- Last gear of a toy robot's motor module. It drives an axle that the child pushes in from either side.
- Datum: the gear's axis, and z = 0 at the middle of the case's narrow end.
- Driven by a 16-tooth pinion of module 0.5, 20°, 12.0 mm away, with teeth from z = −3.6 to 1.3. A wheel 15.1 mm across sits on the same shaft from z = 1.3 to 4.0 and must be cleared.
- Runs in two plain bores in the case, 7.2 mm across at their outer ends. The bearings' inner faces are at z = −3.7 and 5.0, the case's outer faces at ±11.9.
- The axle is an acetal cross, 4.64 mm over the tips, with arms 1.8 mm wide. It must be held by grip alone.
- 0.038 N m and up to 186 rpm running; 0.19 N m when a child stalls it.
- Greased, closed case.
- Three modules a robot, 90,000 gears a year.

The centre distance fixes the tooth count: 2 × 12 / 0.5 − 16 = 32. Stalled, the teeth carry 0.19 / 0.008 = 24 N. Over a 4.3 mm face that bends them with 24 / (4.3 × 0.5 × 0.36) = 31 MPa, which acetal stands. It also runs well in plain plastic bores, so gear, journals and axle socket can be a single moulding.

The teeth stop at z = 0.8, below the neighbouring wheel. An 8 mm shoulder passes that wheel with about 0.45 mm to spare and stops 0.2 mm short of the upper bearing. The lower face has the same 0.2 mm.

A sleeve runs out to both case faces. It is 7 mm across at the root and about 6.8 mm at the ends, because of draft. The play in the bores is therefore some 0.3 to 0.4 mm.

The cross hole is cored from both ends. Its slots are 1.78 mm wide in the middle and squeeze the axle for about 1 mm each way.

Slots of 1.72 mm would squeeze too hard for a child. Each flank would be pressed back 0.04 mm in the middle, and the squeeze would reach nearly 4 mm each way. With some 2.5 mm of acetal giving way at 2,700 MPa, the pressure would be 0.04 / 2.5 × 2,700 = 43 MPa there and half that on average. Eight flanks of 0.7 × 7.6 mm would then carry about 920 N, and at a friction of 0.2 the axle would take roughly 180 N to push through; a child has perhaps 50 N. At 1.78 mm (`CROSS_GRIP` 0.01), a quarter of the squeeze over a quarter of the length leaves a sixteenth of the force, about 11 N, which still holds the axle. The squeeze is only 0.02 mm across a slot, though, and ordinary scatter in moulding can use that up. So the core pins are left thick and ground down after trial shots, until the slots are 0.01 to 0.03 mm narrower than the arms of the moulded axle; that gives 3 to 25 N.

The part in build123d (millimetres):

```python
"""Output gear."""

import functools
import math
from build123d import *

CROSS = 4.8
CROSS_ARM = 1.8
CROSS_GRIP = 0.01  # on each flank of the axle; the core pins are ground to suit after trial shots
DRAFT = 0.6
CASE_NARROW = 11.9
CASE_SPLIT = 5
MODULE = 0.5
BACKLASH = 0.12
OUTPUT_TEETH = 32
OUTPUT_Z = (-3.5, 0.8)
SLEEVE_D = 7
SHOULDER_D = 8
END_PLAY = 0.2
LEAN = math.tan(math.radians(DRAFT))


def outline(corners):
    """A polygon of (x, y) or (x, y, corner radius)."""
    with BuildSketch() as sketch:
        Polygon(*[c[:2] for c in corners], align=None)
        for c in corners:
            if len(c) > 2 and c[2]:
                fillet(sketch.vertices().sort_by_distance((*c[:2], 0))[0], c[2])
    face = sketch.sketch.face()
    return face if face.normal_at().Z > 0 else -face


def post(x, y, r, z0, z1, mode=Mode.ADD, draft=LEAN):
    """A round post or hole of radius r at z0, narrower at z1 by the draft."""
    plane = Plane((x, y, z0), z_dir=(0, 0, z1 - z0))
    h = abs(z1 - z0)
    return add(Solid.make_cone(r, r - h * draft, h, plane) if draft else Solid.make_cylinder(r, h, plane), mode=mode)


def cross(grow=0.0, r=0.0, span=CROSS):
    t, a = span / 2 + grow, CROSS_ARM / 2 + grow
    quarter = [(t, -a, r), (t, a, r), (a, a, 0)]
    turn = lambda c, k: c if k == 0 else turn((-c[1], c[0], c[2]), k - 1)
    return outline([turn(c, k) for k in range(4) for c in quarter])


@functools.cache
def cross_hole(depth, lean=LEAN):
    """Grips an axle at z = 0 and opens by the draft toward z = depth."""
    with BuildPart() as hole:
        loft([cross(-CROSS_GRIP, 0.6), Pos(0, 0, depth) * cross(abs(depth) * lean - CROSS_GRIP, 0.6)], ruled=True)
    return hole.part


def tip_radius(count, shift):
    return MODULE * (count / 2 + 1 + shift - 0.3 * max(shift, 0))


def teeth(count, shift=0.0, gap_on_x=False):
    """The outline of an involute spur gear, 20 degrees."""
    angle, pitch = math.radians(20), MODULE * count / 2
    base, tip, root = pitch * math.cos(angle), tip_radius(count, shift), pitch - MODULE * (1.25 - shift)
    involute = lambda a: math.tan(a) - a
    thick = (MODULE * (math.pi / 2 + 2 * shift * math.tan(angle)) - BACKLASH / 2) / (2 * pitch)
    flank = lambda r: thick + involute(angle) - involute(math.acos(min(base / r, 1)))
    point = lambda r, a: (r * math.cos(a), r * math.sin(a), 0)
    radii, step, edges = (root, (max(root, base) + tip) / 2, tip), 2 * math.pi / count, []
    for k in range(count):
        a = step * (k + 0.5 * gap_on_x)
        rising, falling = [point(r, a - flank(r)) for r in radii], [point(r, a + flank(r)) for r in radii[::-1]]
        edges += [Edge.make_three_point_arc(*rising), Edge.make_line(rising[-1], falling[0]), Edge.make_three_point_arc(*falling), Edge.make_line(falling[-1], point(root, a + step - flank(root)))]
    return Face(Wire(edges))


def toothed(count, shift, span, gap_on_x=False):
    extrude(Pos(0, 0, span[0]) * teeth(count, shift, gap_on_x), span[1] - span[0], dir=(0, 0, 1))


with BuildPart() as gear:
    toothed(OUTPUT_TEETH, 0, OUTPUT_Z)
    post(0, 0, SHOULDER_D / 2, OUTPUT_Z[1], CASE_SPLIT - END_PLAY)
    post(0, 0, SLEEVE_D / 2, CASE_SPLIT - END_PLAY, CASE_NARROW)
    post(0, 0, SLEEVE_D / 2, OUTPUT_Z[0], -CASE_NARROW)
    add([cross_hole(CASE_NARROW), cross_hole(-CASE_NARROW)], mode=Mode.SUBTRACT)

result = gear.part
```
